- Turned with a screwdriver from outside a compass case, it shifts the degree ring inside: 30° per turn. Needed: 1,500 a year.
- Datum: the compass axis. The screw's own axis is radial, 2.12 mm below the ring's underside.
- Ring: 120 V-shaped gaps underneath, 30° flanks, 1.2 mm deep, running outward from radius 30 mm. Their base pitch is 1.42 mm at radius 31.4.
- Case: a pocket, open upward and toward the compass axis, holds the inner end. Its outer wall is at radius 32.9 mm and its floor 3.38 mm below the screw's axis. From there a 3.5 mm bore leads to the outside at radius 41 mm.
- An M2.5 lock screw comes up from below at radius 38 mm. It must keep the part in the case and, tightened, stop it turning.
- Load: ring friction of about 80 N mm, so about 7 N mm here.
- Nothing magnetic; nothing may stand proud of the case.

One turn for 30° against 120 gaps means 10 teeth. Module 0.5 with a 25° pressure angle has a base pitch of π × 0.5 × cos 25° = 1.42 mm, which matches the ring. The pinion is 6 mm across, 0.38 mm clear of the pocket's floor, and 2.4 mm wide, which fills the pocket to within 0.1 mm of its wall.

It is turned from C360 brass rod in one piece with its shank, and the teeth are milled. The 3.45 mm shank runs in the 3.5 mm bore and is thinner than the tooth roots at 3.75 mm, so the cutter can run out over it.

A groove 2.7 mm wide, turned down to 2.5 mm, sits 7.6 mm from the inner face, over the lock screw. The screw's end keeps the part in, and clamps it when tightened. The outer end has a slot 1 mm wide and 0.8 deep and stops 0.2 mm inside the case.

CAD program (CadQuery, mm):

```python
"""Adjusting screw.

Z is the screw's own axis and points out of the case. Z = 0 is the pinion's inner face, 30.4 mm from the compass axis.
"""

from math import acos, cos, degrees, radians, sin, tan
import cadquery as cq

MODULE = 0.5
PRESSURE_ANGLE = 25
PINION_TEETH = 10
PINION_PITCH_R, PINION_D = MODULE * PINION_TEETH / 2, MODULE * (PINION_TEETH + 2)
PINION_BASE_R = PINION_PITCH_R * cos(radians(PRESSURE_ANGLE))
PINION_R, PINION_W, ADJUST_D, ADJUST_L = 30.4, 2.4, 3.5, 10.4
LOCK_R = 38
LOCK_GROOVE_D = 2.5
LOCK_GROOVE_W = 2.7
DRIVER_W, DRIVER_DEPTH = 1, 0.8
RUNNING = 0.05


def polar(r, angle):
    return (r * cos(radians(angle)), r * sin(radians(angle)))


base_r, root_r = PINION_BASE_R, PINION_PITCH_R - 1.25 * MODULE

def involute(r):
    return degrees(tan(acos(base_r / r)) - acos(base_r / r))

radii = [base_r + (PINION_D / 2 - base_r) * k / 4 for k in range(5)]
# Radius and half tooth angle of each point on the flank
flank = [(r, 90 / PINION_TEETH + involute(PINION_PITCH_R) - involute(r)) for r in radii]
root_angle = flank[0][1]
pitch_angle = 360 / PINION_TEETH

pinion = cq.Workplane("XY").moveTo(*polar(root_r, -root_angle))
for k in range(PINION_TEETH):
    turn = k * pitch_angle
    rising = [polar(r, turn - a) for r, a in flank]
    falling = [polar(r, turn + a) for r, a in reversed(flank)]
    pinion = (
        pinion.lineTo(*rising[0])
        .spline(rising[1:], includeCurrent=True)
        .threePointArc(polar(PINION_D / 2, turn), falling[0])
        .spline(falling[1:], includeCurrent=True)
        .lineTo(*polar(root_r, turn + root_angle))
        .threePointArc(
            polar(root_r, turn + pitch_angle / 2),
            polar(root_r, turn + pitch_angle - root_angle),
        )
    )
pinion = pinion.close().extrude(PINION_W)

rod = (
    cq.Workplane("XY", origin=(0, 0, PINION_W))
    .circle((ADJUST_D - RUNNING) / 2)
    .extrude(ADJUST_L - PINION_W)
)
lock_groove = (
    cq.Workplane("XY", origin=(0, 0, LOCK_R - PINION_R))
    .circle(ADJUST_D)
    .circle(LOCK_GROOVE_D / 2)
    .extrude(LOCK_GROOVE_W / 2, both=True)
)
driver_slot = cq.Workplane("XY", origin=(0, 0, ADJUST_L)).box(
    ADJUST_D, DRIVER_W, 2 * DRIVER_DEPTH
)

result = pinion.union(rod).cut(lock_groove).cut(driver_slot)
```
